A moored ocean buoy hangs on a vertical pole through its float, and this piece is the pole's head, where three deck beams attach. Heights count from the deck's top face. The pole below is stainless tube of 152.4 x 4.76 mm that ends at -132 mm; a flange above has a socket of 152.6 mm whose bottom lies at +348.1 mm. Beam ears 19 mm thick are welded on between +15 and +135 mm, with a ring of 165.5 mm bore over and under them. The hole in float and deck widens from 154 mm at -132 mm to 166.7 mm at -12 mm and stays so to the deck's top. An instrument case with rubber rings of 142.5 mm slides through the inside. The crane may pull up with 20 kN at 632 mm from the axis. It lives in salt spray; six are needed a year.

The crane's pull bends this head with 20 kN x 0.632 m = 12.6 kN m. In the pole's own section that would be 160 MPa, right where the ears are welded. I take stainless tube of 165.1 mm with an 11.1 mm wall there, which brings it down to 65 MPa and enters the rings with 0.2 mm a side. The bore stays at the pole's 142.9 mm from end to end, so the instrument case passes once the butt weld is dressed flush inside: its rings have only 0.2 mm a side. The weld is dressed flush outside too, where the float's hole leaves 0.8 mm a side.

Both ends are turned down. From the butt weld the outside grows over 132 mm, about 1 in 20, so that stiffness changes gradually and the collar follows the widening hole. The full diameter runs to 150 mm above the deck, past ears and rings. A 15 mm cone then leads back to 152.4 mm for the flange's socket. Both ends are faced square for welding.

CAD program (CadQuery, mm):

```python
"""Pole collar. Its foot lies on z = 0, 132 mm under the deck's top face; the levels EYE_Z to COLLAR_Z count from a point on the mooring, 3027 mm under that face."""

import cadquery as cq

PLATE = {1.5: 1.52, 2: 2.28, 5: 4.76, 6: 6.35, 8: 7.94, 10: 9.53, 12: 12.7, 16: 15.88, 19: 19.05, 32: 31.75, 38: 38.1}
BLOCK_H = 575
ENDPLATE_T = 12
EYE_Z = 520
FLOAT_Z = EYE_Z + 1345
SEAM_Z = FLOAT_Z + BLOCK_H
DECK_Z = SEAM_Z + BLOCK_H + ENDPLATE_T
TOP_Z = DECK_Z + 360
POLE_D, POLE_WALL = 152.4, 4.76
POLE_BORE = POLE_D - 2 * POLE_WALL
FLANGE_T = PLATE[16]
FLANGE_SOCKET = (152.6, 4)
COLLAR_D, COLLAR_TAPER, COLLAR_NECK = 165.1, 132, 15
COLLAR_Z = DECK_Z - COLLAR_TAPER
COLLAR_L = TOP_Z - FLANGE_T + FLANGE_SOCKET[1] - COLLAR_Z
BEAM_H = 150
COLLAR_TOP = COLLAR_TAPER + BEAM_H
COLLAR = [(POLE_BORE / 2, 0), (POLE_D / 2, 0), (COLLAR_D / 2, COLLAR_TAPER), (COLLAR_D / 2, COLLAR_TOP),
          (POLE_D / 2, COLLAR_TOP + COLLAR_NECK), (POLE_D / 2, COLLAR_L), (POLE_BORE / 2, COLLAR_L)]
profile = COLLAR

result = cq.Workplane("XZ").polyline(profile).close().revolve(360, (0, 0, 0), (0, 1, 0))
```
